Front door of a wall-hung electrical box, hinged on the left and held by a single latch on the right.

- Heights run from the box's back face, other positions from the middle of the front.
- Shell: 280 mm wide, 279 mm high, with a ledge all round at height 97 mm. Inside it stands a rim with a sealing land at 121.55 mm.
- Seal: a foam bead 10 mm wide and 5 mm high, 16 mm in from the shell's outer faces, to be squeezed to 3.25 mm all round.
- Hinges: M5 studs at height 110.5 mm, ±70 and ±110 mm from the middle; their pads cover 102.5 to 118.5 mm.
- Latch keeper: two M3 screws at height 109.5 mm, ±7 mm from the middle. It pulls with up to 135 N.
- Earth stud: M6 with a 7.8 mm pilot, inside, 90 mm left of and 90 mm below the middle.
- Rain caught round the rim must drain at the bottom.
- Outdoors, IP65, -25 to 55 °C; must not burn.
- 3,000 a year, at low cost.

One latch has to squeeze a seal on four sides, so the door needs stiff edges. It is a pan of 1.2 mm mild steel with four skirts 26 mm deep. Suppose half the latch's 135 N acted at each corner, 140 mm away. One skirt alone, with I = 1.2 × 26³ / 12 = 1,758 mm⁴, would bend by 0.17 mm. The seal is squeezed by 1.75 mm.

The inner face lies at 121.55 + 3.25 = 124.8 mm. The skirts reach back to 100 mm, 3 mm short of the ledge. They cover the rim against spray and give the hinge pads a flat seat.

Steel does not burn and costs less than stainless or aluminium. The blank is laser-cut and folded; 2.5 mm reliefs keep the bends from tearing at the corners. The corner seams are welded before powder coating.

Three 6 mm holes in the bottom skirt, outside the seal, let water out. Two lie 130 mm either side of the middle, near the corners. The 8 mm hole in the face takes the earth stud's pilot and is closed by its weld.

The model, in FreeCAD:

```python
"""Door.

The origin is the middle of its front face, H above the box's back face; x runs right, y up the wall, z out to the front.
SHOULDER_Z and the heights of the skirts' holes run from the back face.
"""

import FreeCAD as App
import Part
from FreeCAD import Vector

W = 280
D = 279
H = 126
T = 1.2  # sheet and inside bend radius
SEAM = 0.05  # edges meet corner to corner so far apart; the dressed bead is left out
SHOULDER_Z = 97
DOOR_H, RELIEF = 26, 2.5
DRAIN_D, DRAINS = 6, [(x, 111) for x in (-130, 0, 130)]
HINGE_Y = (-90, 90)
HINGE_Z = (SHOULDER_Z + H - DOOR_H) / 2
HINGE_STUD_Y = (-20, 20)
HINGE_STUD_Z = 12
HINGE_HOLE = 5.5
LATCH_Z = 82.5
LATCH_HOLE = 3.4
LATCH_SCREW_Y = (-7, 7)
KEEPER_Z = 27
DOOR_STUD, PILOT_HOLE = (-90, -90), 8
DOOR_HINGE_HOLES = [(y + stud, HINGE_Z + HINGE_STUD_Z, HINGE_HOLE) for y in HINGE_Y for stud in HINGE_STUD_Y]
SKIRT_HOLES = {0: [(x, z, DRAIN_D) for x, z in DRAINS], 90: [(y, LATCH_Z + KEEPER_Z, LATCH_HOLE) for y in LATCH_SCREW_Y],
               180: [], 270: DOOR_HINGE_HOLES}


def block(width, depth, height, x=0, y=0, top=0):
    return Part.makeBox(width, depth, height, Vector(x - width / 2, y - depth / 2, top - height))


def round_top(box, radius):
    top = box.BoundBox.ZMax
    return box.makeFillet(radius, [e for e in box.Edges if e.CenterOfMass.z > top - 0.01])


def pierce(shape, face, holes):
    for x, z, d in holes:
        hole = Part.makeCylinder(d / 2, 2 * T, Vector(x, z, -1.5 * T))
        shape = shape.cut(hole.transformed(face.toMatrix()))
    return shape


outside = round_top(block(W, D, DOOR_H), 2 * T)
inside = round_top(block(W - 2 * T, D - 2 * T, DOOR_H - T, top=-T), T)
door = outside.cut(inside)

for x in (-W / 2, W / 2):  # seams and bend reliefs as folded; the welds that fill them are left out
    for y in (-D / 2, D / 2):
        door = door.cut(block(2 * (T + SEAM), 2 * (T + SEAM), DOOR_H, x, y))
        door = door.cut(block(2 * RELIEF, 2 * RELIEF, 2 * T, x, y))

for angle, holes in SKIRT_HOLES.items():
    turn = App.Rotation(Vector(0, 0, 1), angle) * App.Rotation(Vector(1, 0, 0), 90)
    out = turn.multVec(Vector(0, 0, (W if angle % 180 else D) / 2))
    door = pierce(door, App.Placement(out + Vector(0, 0, -H), turn), holes)

door = door.cut(Part.makeCylinder(PILOT_HOLE / 2, 2 * T, Vector(*DOOR_STUD, -1.5 * T)))

result = door.removeSplitter()
Part.show(result)
```
